- Stiffens the thin front and rear walls of a cabinet across their width, inside, above a wide window. Each wall has one just over the window and one under the roof.
- Datum: the wall's inner face, and the window's top edge.
- The lower one starts at the window's edge. The upper one supports the roof's rim, whose lower edge is 431 mm up. The rim is 1.21 mm thick and stands 1.5 mm off the wall.
- Plastic guides for a sliding pane begin 670 mm to either side of the middle.
- The pane's outer face runs 15 mm from the wall, with 2 mm of play, and may be bowed. It passes the lower header only. A plastic strip, 9 x 9 mm, is to lie on that header, so that the glass can touch only plastic.
- The wall is steel sheet 1.21 mm thick.
- 1600 a year; one shape for both heights is preferred.

Only 15 mm lies between wall and glass, so the stiffener has to be shallow. I fold a channel from 1.21 mm DC01, 30 mm high and 8.5 mm deep, and weld its back to the wall. The pane keeps 6.5 mm of room, and 4.5 mm when its play is taken up outward.

The two flanges do the work. Flat, a 30 mm strip has 30 x 1.21³ / 12 = 4.4 mm⁴ against bending outward; folded, it has more than sixty times that.

They also make a trough for the plastic strip. Lying on the channel's back, the strip reaches 1.21 + 9 = 10.2 mm from the wall, 1.7 mm beyond the flanges, so a bowed pane touches plastic first.

At 1336 mm the channel ends 2 mm before the guide on each side. Under the roof, the same piece turns its upper flange into a ledge for the roof's rim. The rim stands over the bend and bears where the rounding ends, 2.7 mm from the wall; if the roof is pushed against the wall, that side sinks by about 0.5 mm. It needs no holes, so all four are alike and fit either way up. Powder coat covers them with the case.

The part in FreeCAD (millimetres):

```python
"""Header.

Its back lies on z = 0, the wall's inner face, and its flanges point along +z into the cabinet.
y = 0 is its mid-height: 15 mm above the window's top edge for the lower one, 416 mm for the upper.
"""

import FreeCAD as App
import Part
from FreeCAD import Vector

T = 1.21  # stock sheet: 18 gauge
BEND_R = 1.5  # inside radius
CHAMBER_X = 670
HEADER_L = 2 * CHAMBER_X - 4
HEADER_H = 30
HEADER_LEG = 8.5


def rounded_box(length, width, height, z, radius):
    """Box centred on the Z axis, standing at z, with its two long lower edges rounded."""
    box = Part.makeBox(length, width, height, Vector(-length / 2, -width / 2, z))
    edges = [
        e for e in box.Edges
        if abs(e.CenterOfMass.x) < 0.01 and abs(e.CenterOfMass.z - z) < 0.01
        and e.BoundBox.XLength > length / 2
    ]
    return box.makeFillet(radius, edges)


bend = BEND_R + T
outside = rounded_box(HEADER_L, HEADER_H, HEADER_LEG, 0, bend)
# the inside runs out past both ends and the top
inside = rounded_box(HEADER_L + 2, HEADER_H - 2 * T, HEADER_LEG, T, BEND_R)

result = outside.cut(inside)
Part.show(result)
```
